- Turning tube of a conveyor pulley, 400 mm long, with a fixed motor and gears inside in oil.
- End housings are pressed in from both ends: rims 108.07 mm across, reaching 22 mm into one end and 53 mm into the other. Each must stop at its depth.
- Inside, the fixed motor is 104 mm across, and gears sweep to 52.5 mm from the axis. The shell is slid over them at assembly.
- A grip layer of even thickness, 8 mm, is bonded to the outside. The pulley may measure 145 mm at most.
- The flat belt has no guide rib and must run centred.
- Belt tension 4,550 N, drum torque 60 N m.
- Salt water and jets at the bare edges. 3,000 a year.

The edges stay bare in salt water and the tube must hold oil, so I take stainless tube and turn it all over, one half in each holding. The steel is 316L. The cheaper 304 pits in salt water, first in the crevices at the grip layer's edge and round the housings' rims. The molybdenum in 316L, at least 2%, resists this much better, though a crevice where salt water stands can still corrode in time.

Each end is bored to 108.00 mm, for a 0.07 mm press on the housings, with a flared mouth to start them. The seats are 22 and 53 mm deep. A land of 106 mm bore behind each makes a 1 mm shoulder on which the rim stops. Between the lands the bore opens to 107 mm, which leaves the gears 1.0 mm of room.

Because the grip layer is even, the shell itself must steer the belt. Its outside is 113.5 mm over the middle third and falls straight to 112 mm at both ends. A flat belt climbs toward the larger diameter and so returns to the middle.

The wall is then 3.25 mm in the middle and 2.0 mm over the seats at the ends, where the housings back it.

The part in FreeCAD (millimetres):

```python
"""Shell, from 316L stainless tube. z = 0 is the middle of its length; the rims' 27 and 58 mm count from the housings' outer faces, 5 mm outside its ends."""

import FreeCAD as App
import Part
from FreeCAD import Vector

SHELL_D = 113.5
LENGTH = 400
CROWN = 1.5
RIM_D, STOP_D, STOP_L, SHELL_BORE = 108, 106, 5, 107  # seats, the lands that stop the housings, and the bore round the core
BOSS_H = 5
FACE = LENGTH / 2 + BOSS_H
REAR_RIM, DRIVE_RIM = 27, 58


def crowned(d):
    return [(d - CROWN, -LENGTH / 2), (d, -LENGTH / 6), (d, LENGTH / 6), (d - CROWN, LENGTH / 2)]


def shell_seat(rim, end):
    floor = end * (FACE - rim)
    return [(RIM_D + 0.6, end * LENGTH / 2), (RIM_D, end * (LENGTH / 2 - 0.8)), (RIM_D, floor), (STOP_D, floor),
            (STOP_D, floor - end * STOP_L), (SHELL_BORE, floor - end * (STOP_L + 3))]


outline = crowned(SHELL_D) + shell_seat(DRIVE_RIM, 1) + shell_seat(REAR_RIM, -1)[::-1]

points = [Vector(d / 2, 0, z) for d, z in outline]
section = Part.Face(Part.makePolygon(points + points[:1]))
body = section.revolve(Vector(0, 0, 0), Vector(0, 0, 1), 360)

result = body
Part.show(result)
```
